What touches the microphone is this part. It lines the clamp, must not mark a plain stem of 19 to 26 mm, and springs the clamp open again.

Datum: stem axis, z plus toward the microphone. Four rigid jaws at 0, 90, 180 and 270° press on its outside. Each has a pad 8 mm wide and 1.7 thick, hollowed to radius 14.5, from z −21.2 to −38.7, and a 3.2 mm fin whose front edge at z −23.5 pushes this part forward. The jaws must stay on it while it is fitted.

It enters the housing from behind, past a thread of crest radius 19.7 with a slit at least 3.2 mm wide at each jaw, and is centred in a hole of radius 20.8 to 21 near z −21. The jaws press with about 100 N in all; the stem must resist a 20 N pull and 0.3 N·m. Up to 40 °C; 50,000 a year.

Grip without marks, and a spring to open the jaws, both call for rubber. I mould it in TPE of Shore 55 A. At a friction of about 0.8, 100 N holds up to 80 N of pull.

The bore is 25.4 mm and stretches over a 26 mm stem, helped by a 1.8 mm chamfer. Closing to 19 mm removes π × 6.4 = 20.1 mm of circumference. Four slots between the jaws, 4.6 mm wide at the mouth, provide 18.4 mm there. The last 1.7 mm is 3% of the 61 mm of rubber between them, which squeezes by that much easily. Toward their narrower ends and behind them the rubber folds outward between the pads.

A collar of radius 18.3 passes the thread and takes the fins' push. Two 3 mm lugs on it slide in through the slits and centre the part in the hole along their own line, reaching radius 20.7; the fins in their slits centre it the other way.

Each jaw's nose sits in a pocket 3 mm deep, 0.7 mm short of the floor, and a soft pip behind its heel keeps it there during fitting. The pips strip out of the mould.

The model, in CadQuery:

```python
"""Collet. A soft sleeve, Shore 55 A. On a thin stem the slots close, and the tail folds outward between the jaws."""

import cadquery as cq

DRAFT = 1
ROOT_FILLET = 0.6  # in hidden inside corners
BASE_HOLE_R = 21
JAWS, JAW_ANGLE = 4, 45
BORE = 25.4
COLLET_FACE, COLLET_BACK, COLLET_WALL, COLLET_LEAD = -18, -40.5, 1.8, 1.8
COLLAR_R, COLLAR_BACK, LUG_W, LUG_FACE = 18.3, -23.5, 3, -19
SLOT_W, SLOT_END_W, SLOT_END = 4.6, 3.2, -29.5  # a little wide, so that the fingers close on 19
PIP_W, PIP_H, PIP_L = 7, 1.4, 1.8
PAD_W, PAD_T, POCKET_FLOOR = 8, 1.7, -20.5
JAW_ANGLES = [JAW_ANGLE + k * 360 / JAWS for k in range(JAWS)]
PAD_R = BORE / 2 + COLLET_WALL
BARREL_R = BASE_HOLE_R - 0.2  # its bore at the thread


def collet_slot():
    depth = COLLET_FACE - SLOT_END
    profile = (
        cq.Sketch()
        .polygon([
            (SLOT_W / 2, 0), (-SLOT_W / 2, 0), (-SLOT_END_W / 2, -depth), (SLOT_END_W / 2, -depth), (SLOT_W / 2, 0),
        ])
        .vertices("<Y")
        .fillet(ROOT_FILLET)
    )
    return cq.Workplane("XZ", origin=(0, 0, COLLET_FACE)).placeSketch(profile).extrude(BASE_HOLE_R)


def pads(start, end, thickness=PAD_T, width=PAD_W):
    """The jaws' pads, on the collet's tail, from one height to another."""
    plane = cq.Workplane("XY", origin=(0, 0, start))
    bars = plane.polarArray(PAD_R, 0, 360, JAWS).rect(4 * thickness, width).extrude(end - start)
    ring = plane.circle(PAD_R + thickness).circle(PAD_R).extrude(end - start)
    return ring.intersect(bars)


bore = BORE / 2
collet = (
    cq.Workplane("XZ")
    .polyline([
        (bore + COLLET_LEAD, COLLET_FACE), (bore, COLLET_FACE - COLLET_LEAD), (bore, COLLET_BACK), (PAD_R, COLLET_BACK),
        (PAD_R, SLOT_END), (COLLAR_R + 0.1, COLLAR_BACK), (COLLAR_R, COLLET_FACE),
    ])
    .close()
    .revolve(360, (0, 0, 0), (0, 1, 0))
)

# each jaw lies in a channel, its nose in a pocket and its heel against a pip
collet = collet.cut(pads(COLLAR_BACK, SLOT_END, COLLAR_R + 1 - PAD_R))

lug_l = BARREL_R - COLLAR_R + 1
lugs = (
    cq.Workplane("XY", origin=(0, 0, COLLAR_BACK))
    .polarArray(BARREL_R - 0.1 - lug_l / 2, 90, 360, 2)
    .rect(lug_l, LUG_W)
    .extrude(LUG_FACE - COLLAR_BACK, taper=DRAFT)
)
collet = collet.union(lugs)

collet = collet.cut(pads(COLLAR_BACK, POCKET_FLOOR))
collet = collet.union(pads(COLLET_BACK, COLLET_BACK + PIP_L, PIP_H, PIP_W))

slot = collet_slot()
for angle in JAW_ANGLES:
    collet = collet.cut(slot.rotate((0, 0, 0), (0, 0, 1), angle))

result = collet
```
